Close the back of a tilting camera head on a toy quadcopter. All sizes are from the tilt axis, y rearward, z up.

The front half ends at y 0 with a rim 23.6 wide, z −10 to 11.8, corners 2.4, wall 1.2. Its rebate is 0.6 deep and starts 0.65 in from the outside, except within 3.9 mm of the axis height. It has screw posts at x ±6.4, z −6.1 for 1.7 mm screws with heads 3.2 x 1.4. Two 6 mm trunnions enter from the sides to x ±10.2; the supports' faces are at x ±12.2.

A servo lies across the joint: x −5 to 9, y ±3.1, z −3.1 to 9.9, with leads leaving at its −x end. It stalls at 20 N mm. A camera ribbon 6.6 wide leaves rearward at z −3.75.

The head tilts 90°, lens down, under a hull face 13.9 mm above the axis. Volume is 100,000 a year.

The back swings up under the hull as the lens goes down, so its outline matters most. I taper it from the front half's rim to 20 mm wide and 13.5 mm high at y 9. Every point then stays within about 12.2 mm of the axis, and at least 1.7 mm remains below the hull. It is an ABS moulding drawn along y, with 1.2 mm walls.

Half of each trunnion's 6.2 mm bore is cut in its rim, so the head closes round the trunnions and needs no separate bearing. Ribs and a close nest, 0.05 mm clear, hold the servo's case, which passes its torque into the shell. A channel beside the nest takes the leads.

A lip 0.5 mm thick and 0.5 mm deep enters the front half's rebate above and below the trunnions and lines up the joint. Two screws sit in 3.6 mm wells from behind, on 1.2 mm seats. The ribbon leaves by a slot 7.6 x 1.3 mm.

The part in build123d (millimetres):

```python
"""Camera back."""

import math
from functools import cache
from build123d import *

WALL = 1.2
DRAFT = 1
PLAY = 0.2  # between mouldings that move on each other
SEAM = 0.05  # clearance between the servo's case and its nest
CLEAR = 2.0
HEAD_ROOM = 3.6
BOSS = 3.8
LIP_T = 0.5
RIBBON_SLOT = (7.6, 1.3)
RIBBON_HEAD_Z = -3.75
HEAD_FRONT = [(0, 23.6, -10, 11.8, 2.4), (-6, 23, -9.7, 11, 3.4), (-10, 18.4, -9, 9.6, 7)]  # station, width, bottom, top, corner radius
HEAD_REAR = [HEAD_FRONT[0], (5.5, 23, -9, 10.8, 4), (9, 20, -6, 7.5, 4.5)]
HEAD_SCREW, HEAD_LIP_H = (6.4, -6.1), 0.5
CHEEK_X = 12.2
TRUNNION_D = 6
SERVO_X = (-5, 9)
SERVO_T = 6.2
SERVO_Z = (-3.1, 9.9)
SENSOR_W = 8


def slope(degrees):
    return math.tan(math.radians(degrees))


def pair(point):
    """A point and its mirror image across the centre line."""
    return [tuple(point), (-point[0], *point[1:])]


def oblong(x0, x1, y0, y1):
    return [(x1, y0), (x1, y1), (x0, y1), (x0, y0)]


def inward(points, by):
    """An anticlockwise polygon with its sides moved in: by one distance, or by one for each side."""
    by = by if isinstance(by, (list, tuple)) else [by] * len(points)
    lines = []
    for (x0, y0), (x1, y1), step in zip(points, points[1:] + points[:1], by):
        length = math.hypot(x1 - x0, y1 - y0)
        a, b = (y0 - y1) / length, (x1 - x0) / length
        lines.append((a, b, a * x0 + b * y0 + step))
    return [((c0 * b1 - c1 * b0) / (a0 * b1 - a1 * b0), (a0 * c1 - a1 * c0) / (a0 * b1 - a1 * b0)) for (a0, b0, c0), (a1, b1, c1) in zip(lines[-1:] + lines, lines)]


def stacked(*levels):
    """A faceted solid through polygons with parallel sides, each given as (z, points)."""
    rings = [[(x, y, z) for x, y in points] for z, points in levels]
    facets = [(low[k - 1], low[k], high[k], high[k - 1]) for low, high in zip(rings, rings[1:]) for k in range(len(low))]
    return Solid(Shell([Face(Wire.make_polygon(corners)) for corners in (rings[0], rings[-1], *facets)]))


def leaning(points, at, z0, z1, leans=DRAFT, inset=0):
    """A prism from z0 to z1 that has the given outline at the height `at`; positive leans narrow it upward."""
    leans = leans if isinstance(leans, list) else [leans] * len(points)
    return stacked(*[(z, inward(points, [inset / math.cos(math.radians(a)) + (z - at) * slope(a) for a in leans])) for z in (z0, z1)])


def post(place, tip, root, d, draft=DRAFT):
    """A round boss or core pin along z, d across at its tip and wider toward its root."""
    return Solid.make_cone(d / 2, d / 2 + abs(root - tip) * slope(draft), abs(root - tip), Plane((*place, tip), z_dir=(0, 0, root - tip)))


def pin(place, z0, z1, d):
    return Solid.make_cylinder(d / 2, abs(z1 - z0), Plane((*place, min(z0, z1))))


def block(x0, x1, y0, y1, z0, z1):
    return Solid.make_box(abs(x1 - x0), abs(y1 - y0), abs(z1 - z0), Plane((min(x0, x1), min(y0, y1), min(z0, z1))))


def rib(x0, x1, y0, y1, tip, root, draft=0.6):
    """A rib or pocket along z, of the given size at its tip and wider toward its root."""
    return leaning(oblong(min(x0, x1), max(x0, x1), min(y0, y1), max(y0, y1)), tip, min(tip, root), max(tip, root), draft if tip > root else -draft)


def along_y(shape):
    """Turns a shape drawn along z so that it lies along y: (x, y, z) becomes (x, z, -y)."""
    return shape.rotate(Axis.X, -90)


def along_x(shape):
    """Turns a shape drawn along z so that it lies along x: (x, y, z) becomes (z, y, -x)."""
    return shape.rotate(Axis.Y, 90)


def head_skin(rows, inset):
    with BuildPart() as skin:
        for k, (y, width, bottom, top, radius) in enumerate(rows):
            y -= math.copysign(inset * (0, 0.4, 1)[k], y)
            with BuildSketch(Plane.XZ.offset(-y)):
                with Locations((0, (bottom + top) / 2)):
                    RectangleRounded(width - 2 * inset, top - bottom - 2 * inset, radius - inset)
        loft(ruled=True)
    return skin.part


def head_lip(gap=0):
    """The back half's lip above and below the trunnions, or with a gap the front half's rebate for it."""
    _, width, bottom, top, radius = HEAD_FRONT[0]
    with BuildPart() as lip:
        with BuildSketch(Plane.XZ):
            with Locations((0, (bottom + top) / 2)):
                for inset, mode in ((WALL - LIP_T - gap / 2, Mode.ADD), (WALL + 2 * gap, Mode.SUBTRACT)):
                    RectangleRounded(width - 2 * inset, top - bottom - 2 * inset, radius - inset, mode=mode)
            Rectangle(2 * width, TRUNNION_D + 2 - 2 * gap, mode=Mode.SUBTRACT)
        extrude(amount=HEAD_LIP_H + gap)
    return lip.part


def head_half(rows):
    """A half shell of the camera head, with the nest for the servo and the half bores for the trunnions."""
    way, end = math.copysign(1, rows[-1][0]), rows[-1][0]
    screws, nest = pair((HEAD_SCREW[0], -HEAD_SCREW[1])), SERVO_T / 2 + SEAM
    with BuildPart() as room:
        add(head_skin(rows, WALL))
        add([along_y(post(place, 0, end, BOSS if way < 0 else HEAD_ROOM + 2, 0.6)) for place in screws], mode=Mode.SUBTRACT)
        for x in (SERVO_X[0] - 0.1, SERVO_X[1] - 1.3):  # ribs
            add(along_y(rib(x - 1, x + 1, -SERVO_Z[1] - 3, -SERVO_Z[0] + 4, way * 0.8, end)), mode=Mode.SUBTRACT)
        add(block(SERVO_X[0] - SEAM, SERVO_X[1] + SEAM, 0, way * nest, SERVO_Z[0] - SEAM, SERVO_Z[1] + SEAM))
        add(along_y(rib(SERVO_X[0] - 3, 0.5 - SENSOR_W / 2, -2, 2, way * (nest + 1.4), 0)))  # way for the servo's leads
    with BuildPart() as half:
        add(head_skin(rows, 0))
        add(room.part, mode=Mode.SUBTRACT)
        add(along_x(pin((0, 0), -CHEEK_X, CHEEK_X, TRUNNION_D + PLAY)), mode=Mode.SUBTRACT)
    return half.part


def head_port():
    """The slot for the ribbon in the camera's back."""
    width, height = RIBBON_SLOT
    return along_y(rib(-width / 2, width / 2, -RIBBON_HEAD_Z - height / 2, -RIBBON_HEAD_Z + height / 2, HEAD_REAR[-1][0] + 0.1, 0, 0.6))


@cache
def make_camera_back():
    with BuildPart() as shell:
        add([head_half(HEAD_REAR), head_lip()])
        add(head_port(), mode=Mode.SUBTRACT)
        for place in pair((HEAD_SCREW[0], -HEAD_SCREW[1])):
            add([along_y(post(place, WALL, HEAD_REAR[-1][0] + 1, HEAD_ROOM, 0.6)), along_y(pin(place, -1, 2, CLEAR))], mode=Mode.SUBTRACT)
    return shell.part


result = make_camera_back()
```
